The instrument cab on our rover is a box with open top and bottom. One part should close either opening against dust and knocks from hands.

Datum: the cab's centre line. The two side plates have their outer faces at 34.6 mm to each side, and their edges end 40.1 mm above and below. A nose piece closes the front and a flat plate the rear, with 138.7 mm between them. Tie rods run lengthwise inside the corners, 0.2 mm from the side plates, and their tops reach 40.9 mm. They carry the nose with up to 1.25 kg of payload, and bear on the covers. One side plate has no screws, so the covers must hold it too.

Swinging arms pass on both sides, 38.3 mm from the centre line. The cab is lifted by motors, so each gram counts. Four a year, used outdoors.

This is a lid that must be light and hold its shape, so I fold it from 0.91 mm sheet. The flat is 71 mm wide and 138.4 mm long, and both long edges turn down by 6 mm. The turned edges stiffen the sheet and reach over the side plates.

Inside the folds it measures 69.2 mm, the same as over the plates' outer faces. The plate without screws can move in by 0.2 mm, and that makes room for the glue. Outside it is 35.5 mm from the centre line, 2.8 mm clear of the arms. The flat's inner face lies at 41.1 mm, just above the tie rods.

The inside bend radius is 1 mm. 5052-H32 takes that at this thickness; 6061-T6 would tend to crack. The plates' edges stop 1 mm short of the sheet, so the radius doesn't ride on them.

About 4 mm of each turned edge overlaps a side plate, and that is enough to bond it. The payload's 12 N acts 87 mm ahead of the cover's middle at most, and puts about 0.1 MPa on a single seam; a toughened epoxy carries over 10 MPa. So there are no screws and no screw holes for dust.

The ends have no folds, and face the nose and the rear plate. A sheet as long as the gap would hold the rear plate off the tie rods if it were cut slightly long, and let dust in if it were cut short. So mine is 0.3 mm shorter than the gap, which leaves a seam of 0.16 mm at each end. Polyurethane sealant, spread on the sheet's ends before they meet the nose and the rear plate, fills both seams. The part is the same above and below.

The model, in CadQuery:

```python
"""Cab cover, drawn as the upper one: z = 0 is its outer face, 42 mm above the cab's centre line, and its length lies along y."""

import cadquery as cq

BELLY_T = 2.28
THIN = 0.91
CAB_REAR = -27
CAB_FRONT = 114
CAB_W = 71
CAB_FLANGE = 6
CAB_L = CAB_FRONT - CAB_REAR - BELLY_T
END_SEAM = 0.16  # at the nose and at the rear plate, filled with sealant

width = CAB_L - 2 * END_SEAM
radius = 1  # inside the bends

inside = (
    cq.Workplane("XY", origin=(0, 0, -CAB_FLANGE))
    .box(CAB_W - 2 * THIN, width, CAB_FLANGE - THIN, centered=(True, True, False))
    .edges("|Y and >Z")
    .fillet(radius)
)

cover = (
    cq.Workplane("XY", origin=(0, 0, -CAB_FLANGE))
    .box(CAB_W, width, CAB_FLANGE, centered=(True, True, False))
    .edges("|Y and >Z")
    .fillet(radius + THIN)
    .cut(inside)
)

result = cover
```
